On the near side of a toy's base, a joystick slides a rod fore and aft, and this part keeps the rod's 4.6 mm peg at its height; 50,000 are needed a year. Take a datum point on the side view and measure outward from the base's middle plane: the peg rests 0.5 mm behind the datum and moves 4 mm each way, the base's wall ends at 25 mm and has two 3 mm holes at 11.3 forward, 7.9 down and at 6.5 forward, 11.6 down, and a sliding blade passes between 36 and 39.4 mm, reaching 8 mm forward of the datum and, there, down to 5.2 mm below it. A gear of 23.8 mm diameter turns between 25.8 and 29.3 mm, its axis 6 mm behind the datum and 4.9 mm below it. A crossbar on the rod, 2 mm long and 7.6 mm high, ends at 42 mm and travels with the peg; the room is 18 mm in radius and ends at 48 mm, and only light hand forces act.

The peg asks for a slot, and the wall offers its holes some 15 mm further in, so I make a disc on two legs, moulded in ABS. The slot is 5.1 mm high, which leaves 0.5 mm of play, and 13.7 mm long, so the peg's 8 mm stroke ends before it touches.

The disc's back is at 40 mm, 0.6 mm clear of the blade, and both legs pass below the blade's path. The lower leg, 3.8 mm thick beside the gear and 14.2 mm from its axis, clears the teeth by 0.4 mm, so it must not grow thicker. The ends of both legs are 3.04 mm pegs with six crush ribs, which flatten in the holes and take up their tolerance. The web round the slot is 1.6 mm thick, so its face lies 0.4 mm behind the rod's crossbar. The crossbar is higher than the slot and so keeps the guide from working off its pegs. Its corners sweep out to 6.7 mm, and the flat centre has a radius of 7 mm. Beyond it the disc is dished, with 14 vanes of 1 mm and a 30 mm rim.

The model, in build123d:

```python
"""Near guide. The vaned wheel whose slot guides the yellow rod."""

from math import acos, atan2, cos, degrees, radians, sin, tan
from build123d import *

def polar(radius, angle, about=(0, 0)):
    return about[0] + radius * cos(radians(angle)), about[1] + radius * sin(radians(angle))


def heading(a, b):
    return degrees(atan2(b[1] - a[1], b[0] - a[0]))


DRAFT = 0.6
LEAD_IN = 0.3
PRESS = 0.04
BITE = 0.1
BODY_HALF = 25
GUIDE_N = (40, 46)
GUIDE, GUIDE_R, GUIDE_PEGS = (151, 29.2), 15, ((162.3, 21.3), (157.5, 17.6))
CUT = Mode.SUBTRACT
SIDE = Rot(90, 0, 0)  # lays a sketch in the side view, with its z toward the near side


def outline(*corners):
    """A polygon; a third number rounds that corner."""
    ends = []
    for before, corner, after in zip(corners[-1:] + corners, corners, corners[1:] + corners):
        point = Vector(*corner[:2])
        if len(corner) < 3:
            ends.append([point])
            continue
        back, on = (Vector(*before[:2]) - point).normalized(), (Vector(*after[:2]) - point).normalized()
        half, radius = acos(back.dot(on)) / 2, corner[2]
        ends.append([point + back * radius / tan(half), point + (back + on).normalized() * (radius / sin(half) - radius), point + on * radius / tan(half)])
    edges = []
    for here, then in zip(ends, ends[1:] + ends):
        edges += [Edge.make_three_point_arc(*here)] if len(here) > 1 else []
        edges.append(Edge.make_line(here[-1], then[0]))
    face = Face(Wire(edges))
    return face if face.normal_at().Z > 0 else -face


def symmetric(*half):
    """A polygon that is the same on both sides of x."""
    return outline(*half, *((x, -y, *r) for x, y, *r in reversed(half) if y))


def disc(radius, at=(0, 0)):
    return Face(Wire.make_circle(radius, Plane((*at, 0))))


def slot(a, b, width):
    way, r = heading(a, b), width / 2
    round_a, round_b = [polar(r, way + k, a) for k in (90, 180, 270)], [polar(r, way + k, b) for k in (-90, 0, 90)]
    return Face(Wire([Edge.make_three_point_arc(*round_a), Edge.make_line(round_a[2], round_b[0]), Edge.make_three_point_arc(*round_b), Edge.make_line(round_b[2], round_a[0])]))


def around(shape, count, start=0):
    return [Rot(0, 0, start + 360 * k / count) * shape for k in range(count)]


def prism(sketch, z0, z1, draft=None):
    """The sketch at z0, extruded to z1 and narrowing that way by the draft, which walls of up to 3 mm go without."""
    draft = (DRAFT if abs(z1 - z0) > 3.001 else 0) if draft is None else draft
    solids = []
    for face in (f for s in (sketch if isinstance(sketch, list) else [sketch]) for f in s.faces()):
        solid = extrude(Pos(0, 0, z0) * face, abs(z1 - z0), dir=(0, 0, z1 - z0), mode=Mode.PRIVATE, clean=False).solid()
        walls = [f for f in solid.faces() if abs(f.normal_at().Z) < 0.5]
        solids.append(solid.draft(walls, Plane((0, 0, z0), z_dir=(0, 0, z1 - z0)), draft) if draft else solid)
    return solids[0] if len(solids) == 1 else Compound(solids)


def pad(sketch, z0, z1, draft=None):
    add(prism(sketch, z0, z1, draft).solids())


def pocket(sketch, mouth, bottom, draft=None):
    add(prism(sketch, mouth, bottom, draft).solids(), mode=CUT)


def across(profile, n0=-100, n1=100):
    """A profile of the side view, extruded across."""
    return SIDE * prism(profile, n0, n1, 0)


def turned(*profile, at=(0, 0)):
    """A profile in (radius, z), revolved."""
    return Pos(*at) * revolve(SIDE * outline(*profile), Axis.Z, mode=Mode.PRIVATE).solid()


def drafted(z0, z1):
    return abs(z1 - z0) * tan(radians(DRAFT)) if abs(z1 - z0) > 3.001 else 0


def peg(radius, root, tip, *places, draft=True):
    """Round pegs with a lead-in; the radius holds at the root."""
    slim, step = radius - draft * drafted(root, tip), LEAD_IN if tip > root else -LEAD_IN
    add([turned((0, root), (radius, root), (slim, tip - step), (slim - LEAD_IN, tip), (0, tip), at=at) for at in places or [(0, 0)]])


def ribbed_peg(radius, root, tip, *places):
    """Pegs with six crush ribs, for holes of this radius."""
    peg(radius + PRESS / 2, root, tip, *places)
    ribs = around(symmetric((radius - 0.3, 0.4), (radius + BITE, 0.15)), 6)
    pad([Pos(*at) * rib for at in places or [(0, 0)] for rib in ribs], root, tip + (0.5 if root > tip else -0.5))


back, face = GUIDE_N
legs = [(x - GUIDE[0], z - GUIDE[1]) for x, z in GUIDE_PEGS]
with BuildPart() as guide:
    add(turned((0, back), (GUIDE_R, back), (GUIDE_R - 0.07, face - 0.6), (GUIDE_R - 0.6, face), (12.3, face), (11.8, face - 2.4), (7, back + 1.6), (0, back + 1.6)))
    add(around(across(outline((7.4, back + 1), (12.3, back + 1), (12.3, face - 0.8), (7.4, face - 3)), -0.5, 0.5), 14, 8))
    pad([disc(2, at) for at in legs], back, back + 1.6)
    pad([disc(2, at) for at in legs], back, BODY_HALF + 0.05)
    ribbed_peg(1.5, BODY_HALF + 0.05, BODY_HALF - 2.8, *legs)
    pocket(slot((-4.8, 0), (3.8, 0), 5.1), back + 3, back)
    pocket(around(disc(0.5, (13.5, 0)), 4, 80), face, face - 1)

result = guide.part
```
